- Tells a pool robot that it has reached a wall: it tilts while the robot moves and hangs when it stops.
- Travel is about 0.27 m/s, either way. It must tilt 15° or more.
- Datum: pivot on the hood's leaning side; y up, z outward; mm.
- Pivot: post 7 diameter, 13 long, with a 9 mm screw flange on its end.
- Window in the hood: 14.5 wide, on a radius of 28 above the pivot. Its ends stop a 9.4 round bar at ±35°.
- Sensor: a magnet, 6 x 3, must sit 28 above the pivot with its face 22.8 inward.
- Weight to carry: a stainless pin, 6 x 20.
- Room: 88 down and 45 outward.
- Sun, chlorinated water.
- 30,000 a year.

Drag and weight must balance at a few thousandths of a newton metre. The paddle shows about 1,300 mm² to the flow, so at 0.27 m/s the drag is near 0.06 N, or about 2 mN m at 40 mm. The steel pin weighs 0.04 N under water, 60 mm below the pivot. At 15° it resists with only 0.6 mN m, so the lever tilts well past that, and the pin brings it back.

ASA suits the sun and is hardly heavier than water, so the pin mostly sets the return. The hub has about 0.2 mm of play a side on its post, because friction would spoil so small a torque.

A 9.4 mm crank passes through the window and holds the magnet in a pocket at its tip, 0.7 deep under epoxy. The mould parts in the lever's middle plane. Slots 2.2 wide core the thick arms, and a pocket open toward the hood takes the pin.

CAD program (CadQuery, mm):

```python
"""Paddle lever."""

import math
import cadquery as cq

RIB_DRAFT = 0.6
MAGNET_D, MAGNET_H, MAGNET_SUNK = 6, 3, 0.7  # potted under epoxy
LEVER_ARM = 28
CRANK_D = 9.4
CRANK_L = 23.5
CRANK_BEND = -2
PIVOT_D, PIVOT_L, LEVER_HUB_D, LEVER_HUB_L = 7, 13, 15, 18.5
PADDLE = [(-13, 7), (-80, 28), (-70, 39), (-13, 37.5)]  # (up, outward) from the hub
PADDLE_T = 12
WEIGHT_D = 6
WEIGHT_AT = (-69.5, 32)


def tan(angle):
    return math.tan(math.radians(angle))


def turned(*points):
    """An outline of (radius, z), turned about Z."""
    return cq.Workplane("XZ").polyline(points).close().revolve(360, (0, 0, 0), (0, 1, 0))


def block(w, l, z0, z1, draft=RIB_DRAFT):
    """A block, w by l at its top z0, that widens down to z1."""
    grow = (z0 - z1) * tan(draft)
    return (
        cq.Workplane("XY", origin=(0, 0, z1))
        .rect(w + 2 * grow, l + 2 * grow)
        .extrude(z0 - z1, taper=draft)
    )


def prism(points, start, end):
    """An outline of (y, z), drawn out along X."""
    return cq.Workplane("YZ").workplane(offset=start).polyline(points).close().extrude(end - start)


def paddle_pocket():
    """It opens toward the hood, and takes the weight."""
    end, floor, mouth = WEIGHT_AT[0] - 0.2, WEIGHT_AT[1] + WEIGHT_D / 2, -CRANK_L - 2
    outline = [(-16, floor), (end, floor), (end - 3.8, floor - 4), (end - 4.8, mouth), (-15, mouth)]
    return prism(outline, -5, 5).intersect(block(WEIGHT_D + 0.2, 200, floor + 0.5, mouth - 1))


def arm_slots():
    """They core both round arms from the hood's side."""
    mouth = -CRANK_L - 2
    outlines = [
        [(8.6, 5.8), (8.2, mouth), (22.9, mouth), (22.5, 1.6)],
        [(-12.8, 13.6), (-13.3, mouth), (-8.1, mouth), (-8.6, 11.4)],
    ]
    return [prism(outline, -3, 3).intersect(block(2.2, 100, 15, mouth - 1)) for outline in outlines]


def crank_pocket():
    r, floor = MAGNET_D / 2, MAGNET_SUNK + MAGNET_H - CRANK_L
    return turned(
        (0, -CRANK_L - 1),
        (r + 0.11, -CRANK_L - 1),
        (r + 0.06, floor),
        (2.3, floor),
        (2.1, CRANK_BEND + 1),
        (0, CRANK_BEND + 1),
    ).translate((0, LEVER_ARM, 0))


def lever_bore():
    return turned(
        (0, -1),
        (PIVOT_D / 2 + 0.33, -1),
        (PIVOT_D / 2 + 0.2, PIVOT_L - 0.3),
        (5.2, PIVOT_L - 0.3),
        (5.3, LEVER_HUB_L + 1),
        (0, LEVER_HUB_L + 1),
    )


def round_bar(start, end, d0, d1):
    """Between two points (y, z) of the lever's middle plane."""
    run = cq.Vector(0, *end) - cq.Vector(0, *start)
    plane = cq.Plane(origin=(0, *start), xDir=(1, 0, 0), normal=run)
    bar = turned((0, 0), (d0 / 2, 0), (d1 / 2, run.Length), (0, run.Length))
    return cq.Workplane(obj=bar.val().moved(plane.location))


def make_lever():
    """Built about its pivot: z outward, y up."""
    outline = cq.Sketch().polygon([*PADDLE, PADDLE[0]]).vertices().fillet(4)
    half_paddle = (
        cq.Workplane("YZ")
        .placeSketch(outline)
        .extrude(PADDLE_T / 2, taper=2)
        .faces(">X")
        .edges()
        .fillet(2.5)
    )
    hub = cq.Workplane("XY").circle(LEVER_HUB_D / 2).extrude(LEVER_HUB_L)
    crank = (
        cq.Workplane("XY", origin=(0, LEVER_ARM, -CRANK_L))
        .circle(CRANK_D / 2)
        .extrude(CRANK_L + CRANK_BEND + CRANK_D / 2)
        .faces(">Z")
        .edges()
        .fillet(CRANK_D / 2 - 0.4)
    )
    lever = (
        half_paddle.union(half_paddle.mirror("YZ"))
        .union(hub)
        .union(round_bar((-4, 7), (-17, 14), 8, 8))
        .union(round_bar((4, 5.8), (LEVER_ARM, CRANK_BEND), 8, CRANK_D - 0.6))
        .union(crank)
    )
    for pocket in [lever_bore(), crank_pocket(), paddle_pocket(), *arm_slots()]:
        lever = lever.cut(pocket)
    return lever


result = make_lever()
```
